- Final wheel of a robot's tilt axis. It is also the journal on which one side of the tilting head turns.
- Datum: side face of the head, positive outward.
- Head: 75 mm pilot bore, 7 mm deep; seven M6 threads and two 6 mm dowels on an 86 mm circle.
- Lip seal for a 100 mm shaft: 2 to 10 mm. It is in place first, and its lip must not be cut.
- Angular-contact bearing 100 × 125 × 13: 11 to 24 mm, then a 1 mm shim.
- Pinion: module 2, 14 teeth, shift +0.3, centre distance 110 mm, face 27 to 49 mm.
- The room around the wheel is 200 mm across.
- 500 N m peak, 200 N m continuous; play 0.04 mm; oil.
- 1,800 a year.

Module 2 and 110 mm between centres give 96 teeth, 194.8 mm over the tips, which leaves 2.6 mm to the wall. Wheel and journal are one piece, so no joint between them can add play.

From the head outward come a 74.96 mm pilot, the 100.012 mm journal for seal and bearing, a 108 mm shoulder for the shim, and the 20 mm wide rim. The journal starts in a 6 mm long cone from 94.5 mm, over which the seal's lip opens.

Seven M6 screws of class 12.9 pass right through to the head. At 15 kN each they hold 7 × 15 × 0.15 × 43 mm = 680 N m by friction, and two dowels fix the angle.

The outer side is dished to 172 mm across, down to a 7 mm web, which sinks the screw heads and saves weight. The rim keeps 6.9 mm under the teeth. 16MnCr5 is hardened, then journal and flanks are ground.

CAD program (CadQuery, mm):

```python
"""Final wheel of the tilt axis. z points outward from the middle of the head, whose side face, the brief's datum, lies at z = 46."""

import math
import cadquery as cq

PLAY = 0.04  # off a shaft or pilot that slides in
SNUG = 0.012  # on a journal that takes a bearing
LEAD = 0.5
CLEAR = {3: 3.4, 4: 4.5, 5: 5.5, 6: 6.6, 8: 9, 10: 11, 12: 13.5, 16: 17.5}
CARBIDE_POINT = 140


def polar(radius, angle):
    return radius * math.cos(math.radians(angle)), radius * math.sin(math.radians(angle))


MODULE, TEETH, SHIFT = 2, 96, -0.3
PRESSURE_ANGLE = 20
BACKLASH = 0.02  # off each tooth, as set
TIP_D = MODULE * (TEETH + 2 + 2 * SHIFT)


def flank(addendum=1.0, dedendum=1.25):
    """(radius, half the tooth's angle) up an involute flank, from the root."""
    alpha = math.radians(PRESSURE_ANGLE)
    base = MODULE * TEETH / 2 * math.cos(alpha)
    root = MODULE * (TEETH / 2 + SHIFT - dedendum)
    tip = MODULE * (TEETH / 2 + SHIFT + addendum)
    half = (math.pi / 2 + 2 * SHIFT * math.tan(alpha) - BACKLASH / MODULE) / TEETH + math.tan(alpha) - alpha
    radii = [root + (tip - root) * k / 5 for k in range(6)]
    rolls = [math.acos(min(1, base / r)) for r in radii]
    return [(r, math.degrees(half - math.tan(a) + a)) for r, a in zip(radii, rolls)]


BEARING_BORE, BEARING_W = 100, 13
SHIM_W = 1
DRUM_HALF = 46
TILT_BEARING_Y, WHEEL_Y, WHEEL_W = 57, 74, 20
CHEEK_FLOOR = TILT_BEARING_Y + BEARING_W
MITRE_SEAT = 40
TRUNNION_PILOT = 75
TRUNNION_CIRCLE = 86

WHEEL_TOP = WHEEL_Y + WHEEL_W
WEB_Y = WHEEL_Y + 7
DISH_D = 172
BORE_D = 62
SHOULDER_D = 108

start = MITRE_SEAT + 1
shoulder = CHEEK_FLOOR + SHIM_W
pilot_r = (TRUNNION_PILOT - PLAY) / 2
journal_r = (BEARING_BORE + SNUG) / 2

# The rim that takes spur teeth keeps its edges.
profile = [
    (BORE_D / 2 + LEAD, start),
    (pilot_r - LEAD, start),
    (pilot_r, start + LEAD),
    (pilot_r, DRUM_HALF),
    # the long cone over which the lip of the seal opens, to DIN 3760
    ((BEARING_BORE - 5.5) / 2, DRUM_HALF),
    (journal_r, DRUM_HALF + 6),
    (journal_r, shoulder),
    (SHOULDER_D / 2 - LEAD, shoulder),
    (SHOULDER_D / 2, shoulder + LEAD),
    (SHOULDER_D / 2, WHEEL_Y),
    (TIP_D / 2, WHEEL_Y),
    (TIP_D / 2, WHEEL_TOP),
    (DISH_D / 2 + LEAD, WHEEL_TOP),
    (DISH_D / 2, WHEEL_TOP - LEAD),
    (DISH_D / 2, WEB_Y),
    (BORE_D / 2 + LEAD, WEB_Y),
    (BORE_D / 2, WEB_Y - LEAD),
    (BORE_D / 2, start + LEAD),
]
wheel = cq.Workplane("XZ").polyline(profile).close().revolve(360, (0, 0), (0, 1))

# Trunnion screws: seven of eight places
screws = (
    cq.Workplane("XY", origin=(0, 0, DRUM_HALF - 1))
    .polarArray(TRUNNION_CIRCLE / 2, 45, 270, 7)
    .circle(CLEAR[6] / 2)
    .extrude(WEB_Y - DRUM_HALF + 2)
)
wheel = wheel.cut(screws)

# Reamed dowel holes, from the drum's side
dowel_d, dowel_depth = 6, 9
core_r = (dowel_d - 0.2) / 2
point = core_r * math.tan(math.radians(90 - CARBIDE_POINT / 2))
dowel = (
    cq.Workplane("XZ")
    .polyline([
        (0, DRUM_HALF - 1),
        (dowel_d / 2, DRUM_HALF - 1),
        (dowel_d / 2, DRUM_HALF + dowel_depth),
        (core_r, DRUM_HALF + dowel_depth),
        (core_r, DRUM_HALF + dowel_depth + 1),
        (0, DRUM_HALF + dowel_depth + 1 + point),
    ])
    .close()
    .revolve(360, (0, 0), (0, 1))
)
for angle in (112.5, 247.5):
    wheel = wheel.cut(dowel.translate((*polar(TRUNNION_CIRCLE / 2, angle), 0)))

# Teeth
step = 360 / TEETH
side = flank(1.1)
root, root_angle = side[0]
gaps = (
    cq.Workplane("XY", origin=(0, 0, WHEEL_Y - LEAD))
    .circle(TIP_D / 2 + MODULE)
    .moveTo(*polar(root, -root_angle))
)
for k in range(TEETH):
    rising, falling = [[polar(r, k * step + s * angle) for r, angle in side] for s in (-1, 1)]
    gaps = (
        gaps.spline(rising[1:], includeCurrent=True)
        .lineTo(*falling[-1])
        .spline(falling[-2::-1], includeCurrent=True)
        .lineTo(*polar(root, (k + 1) * step - root_angle))
    )
gaps = gaps.close().extrude(WHEEL_W + 2 * LEAD, clean=False)

result = wheel.cut(gaps, clean=False)
```
